A robot sweeps litter with a 6 mm rod, turned by a micro servo through a hub; this part holds both on the hull's nose. Heights and fore-aft distances are from the pivot axis, sideways ones from the robot's centreline. The hull's flat seat is 11 mm below, with two screw bosses 16 mm behind, at 23 mm left and 27.5 mm right. The servo's ears lie from 0 to 2.5 mm right. Its body is 22.8 x 12.2 mm, centred 5.3 mm behind, with screws 27.8 mm apart. The hub is 11.9 mm across from 13 to 22 mm right, then 15.9 mm to 40.5 mm. The rod leaves it forward at 30 mm and swings from 16 degrees below level to 75 above. Its tip, 153 mm out, takes 7 N sideways; a head-on knock may reach 150 N. A deck begins 29 mm behind. One a year.

The side load makes 7 x 153 = 1070 N mm, which the servo should not feel. I give the hub a bearing cheek on each side of the rod, 18 mm apart between their middles, so each takes about 60 N.

The bores are 12 and 16 mm, and the hub slides in from the right. Its shoulder stops on one cheek and the rod on the other, with 0.2 mm of play each way. Each cheek widens to the full 36.8 mm length of the base, and a 3 mm web ties the two together behind the hub.

The servo drops into an open-topped window in a rib 5.6 mm thick, deep enough for its tapping screws.

One solid ABS print makes all this in one piece. Gabled roofs let the bores print without support, and both are then drilled and reamed in line. The base is 2.4 mm thick, so the lowered rod passes over its front edge.

The part in CadQuery (millimetres):

```python
"""Servo mount.

x runs aft, y to the right from the robot's centreline, and z up. The pivot axis is at x = -118, z = 45.
"""

import math
import cadquery as cq

LEAD_IN, PRINT_PLAY = 0.3, 0.3
END_PLAY = 0.2
NOSE_X = -132
WALL = 2.4
NOSE_WALL_Z = 34
PILOT_SMALL = 1.7
CLEAR_M3 = 3.4
PIVOT = (-118, 45)
ROD_Y = 30
ROD_D = 6
HUB_D = 16
HUB_Y = 13
HUB_L = 27.5
JOURNAL_D = 12
JOURNAL_L = 9
SERVO_Y = 0
SERVO_L = 22.8
SERVO_W = 12.2
SERVO_AXIS = 6.1
SERVO_EAR_T = 2.5
SERVO_HOLE_PITCH = 27.8
SERVO_MID_X = PIVOT[0] + SERVO_L / 2 - SERVO_AXIS
SERVO_SCREWS = [(SERVO_MID_X + way * SERVO_HOLE_PITCH / 2, PIVOT[1]) for way in (-1, 1)]
MOUNT_L, MOUNT_Y, MOUNT_RIB_T, CHEEK_WALL, MOUNT_WEB_T = 35, (-27.5, HUB_Y + HUB_L), 5.6, 3, 3
CHEEKS = [(JOURNAL_D, HUB_Y + 3, HUB_Y + JOURNAL_L - END_PLAY), (HUB_D, ROD_Y + ROD_D / 2 + END_PLAY, MOUNT_Y[1])]  # bore, first and last y
MOUNT_SCREWS = [(-102, -23), (-102, 27.5)]


def polar(centre, radius, angle):
    return centre[0] + radius * math.cos(math.radians(angle)), centre[1] + radius * math.sin(math.radians(angle))


def bearing(a, b):
    return math.degrees(math.atan2(b[1] - a[1], b[0] - a[0]))


def side_view(y):
    """Sketches on it have (x, z) and extrude toward -y."""
    return cq.Workplane("XZ", origin=(0, y, 0))


back, floor, rib_y, top = SERVO_MID_X + MOUNT_L / 2, NOSE_WALL_Z + WALL, SERVO_Y + SERVO_EAR_T, PIVOT[1] + SERVO_W / 2
mount = (
    cq.Workplane("XY", origin=(0, 0, NOSE_WALL_Z))
    .moveTo((NOSE_X + back) / 2, sum(MOUNT_Y) / 2)
    .rect(back - NOSE_X, MOUNT_Y[1] - MOUNT_Y[0])
    .extrude(WALL)
    .edges("|Z")
    .edges("<Y")
    .fillet(2)
    .faces(">Z")
    .workplane(origin=(0, 0, 0))
    .pushPoints(MOUNT_SCREWS)
    .hole(CLEAR_M3)
)

# the servo's ears seat on this rib
rib = (
    side_view(rib_y)
    .moveTo(SERVO_MID_X, (floor + top) / 2)
    .rect(MOUNT_L, top - floor)
    .pushPoints(SERVO_SCREWS)
    .circle(PILOT_SMALL / 2)
    .extrude(-MOUNT_RIB_T)
)
servo_gap = (
    side_view(rib_y)
    .moveTo(SERVO_MID_X, top - SERVO_W - PRINT_PLAY + top / 2)
    .rect(SERVO_L + 0.5, top)
    .extrude(-MOUNT_RIB_T)
)
mount = mount.union(rib.cut(servo_gap))

for bore, first, last in CHEEKS:  # they take the rod's side loads, and the servo only its torque
    r = bore / 2 + CHEEK_WALL
    feet = [(NOSE_X, floor), (back, floor)]
    touch = [polar(PIVOT, r, bearing(PIVOT, foot) + way * math.degrees(math.acos(r / math.dist(PIVOT, foot)))) for foot, way in zip(feet, (-1, 1))]
    cheek = (
        side_view(last)
        .polyline([touch[0], *feet, touch[1]])
        .threePointArc(polar(PIVOT, r, 90), touch[0])
        .close()
        .extrude(last - first)
        .copyWorkplane(cq.Workplane("ZX", origin=(PIVOT[0], last, PIVOT[1])))
        .pushPoints([(0, 0)])
        .cskHole(bore, bore + 2 * LEAD_IN, 90, depth=last - first)
    )
    # the bore has a gabled roof, so that it prints without support
    eaves = polar(PIVOT, bore / 2, 45)
    half = eaves[0] - PIVOT[0]
    rise = PIVOT[1] + bore / 2 + PRINT_PLAY - eaves[1]
    roof = (
        side_view(last)
        .polyline([
            (PIVOT[0] - half, eaves[1]),
            (PIVOT[0] + half, eaves[1]),
            (PIVOT[0] + half - rise, eaves[1] + rise),
            (PIVOT[0] - half + rise, eaves[1] + rise),
        ])
        .close()
        .extrude(last - first)
    )
    mount = mount.union(cheek.cut(roof))

# a web ties the cheeks behind the hub
web = cq.Workplane("XY", origin=(PIVOT[0] + HUB_D / 2 + 0.5, CHEEKS[0][2], floor)).box(
    MOUNT_WEB_T, CHEEKS[1][1] - CHEEKS[0][2], PIVOT[1] - floor, centered=False
)
mount = mount.union(web)

result = mount
```
